A drone's camera gimbal hangs by its pan joint from a 2 mm plate; the part between them is needed 100 times a year. Take the joint's top face as datum: the plate's underside is 5 mm above. The joint is 38 mm across, with a seam 1.5 mm down and three screw heads 4.5 mm down that reach a 40.8 mm circle. Rain from the plate must stay off both. Four M2.5 screws on a 29 mm circle, at 45 degrees, run from the plate into the joint. A slip ring 12.4 mm across sits in the centre, held by two M2.5 screws 10 mm to either side, which need threads here. Leads in 3 mm sleeves pass 14.5 mm ahead and 9.5 mm behind. The gimbal weighs 1.3 kg with its heaviest camera; reckon with 3 g. Slip ring and joint must share one axis.

The pull is small, 1.3 × 9.81 × 3 = 38 N over four screws; alignment and shelter shape the part. I turn it from aluminium 6061, with the slip ring's 12.5 mm bore, the register and the skirt cut in one chucking so that they share an axis. The register is 38.03 mm across and only 1.3 mm deep: it centres the joint's rim and ends above the seam.

Below it the bore opens to 41.2 mm, which passes the screw heads with 0.2 mm each side. The skirt is 44 mm outside, leaving a 1.4 mm wall, and reaches 16 mm down over seam and screws. The 5 mm top fills the space to the plate and gives the slip ring's screws their threads. Screw and lead holes are drilled in a jig.

The part in build123d (millimetres):

```python
"""Pan collar."""

import math
from build123d import *

M25 = 2.5
M25_CLEAR = 2.9
LEAD_IN = 0.5
PAN_COLLAR_D, PAN_COLLAR_H, PAN_SKIRT_H, PAN_SKIRT_BORE = 44, 5, 16, 41.2  # the skirt hangs over the joint's seam and screw heads
REGISTER_PLAY, REGISTER_H = 0.03, 1.3  # the collar is centred on the joint cap's rim
RING_D = 12.4
RING_EARS = 20
RING_SCREWS = [(0, RING_EARS / 2), (0, -RING_EARS / 2)]
JOINT_D = 38
CAP_PCD = 29
CAP_LEAD_D = 3
READER_LEAD_R = 9.5


def polar(r, angle):
    return r * math.cos(math.radians(angle)), r * math.sin(math.radians(angle))


def square_on(pcd):
    """Four holes on a circle, at 45 degrees to the axes."""
    return [polar(pcd / 2, 45 + 90 * k) for k in range(4)]


def spun(profile):
    """A solid turned about z from (diameter, z) corners."""
    with BuildPart() as part:
        with BuildSketch(Plane.XZ):
            with BuildLine():
                Polyline(*[(d / 2, z) for d, z in profile], close=True)
            make_face()
        revolve(axis=Axis.Z)
    return part.part


COLLAR_LEADS = [(CAP_PCD / 2, 0), (-READER_LEAD_R, 0)]
COLLAR_BORE, REGISTER_D = RING_D + 0.1, JOINT_D + REGISTER_PLAY
COLLAR_INSIDE = [(PAN_SKIRT_BORE, -PAN_SKIRT_H), (PAN_SKIRT_BORE, -REGISTER_H), (REGISTER_D + 2 * 0.3, -REGISTER_H), (REGISTER_D, 0.3 - REGISTER_H), (REGISTER_D, 0), (COLLAR_BORE, 0)]

with BuildPart() as collar:
    add(spun([*COLLAR_INSIDE, (COLLAR_BORE, PAN_COLLAR_H), (PAN_COLLAR_D, PAN_COLLAR_H), (PAN_COLLAR_D, LEAD_IN - PAN_SKIRT_H), (PAN_COLLAR_D - 2 * LEAD_IN, -PAN_SKIRT_H)]))
    with Locations(*square_on(CAP_PCD)):
        Hole(M25_CLEAR / 2)
    with Locations(*RING_SCREWS):
        Hole(M25 / 2)
    with Locations(*COLLAR_LEADS):
        Hole(CAP_LEAD_D / 2)

result = collar.part
```
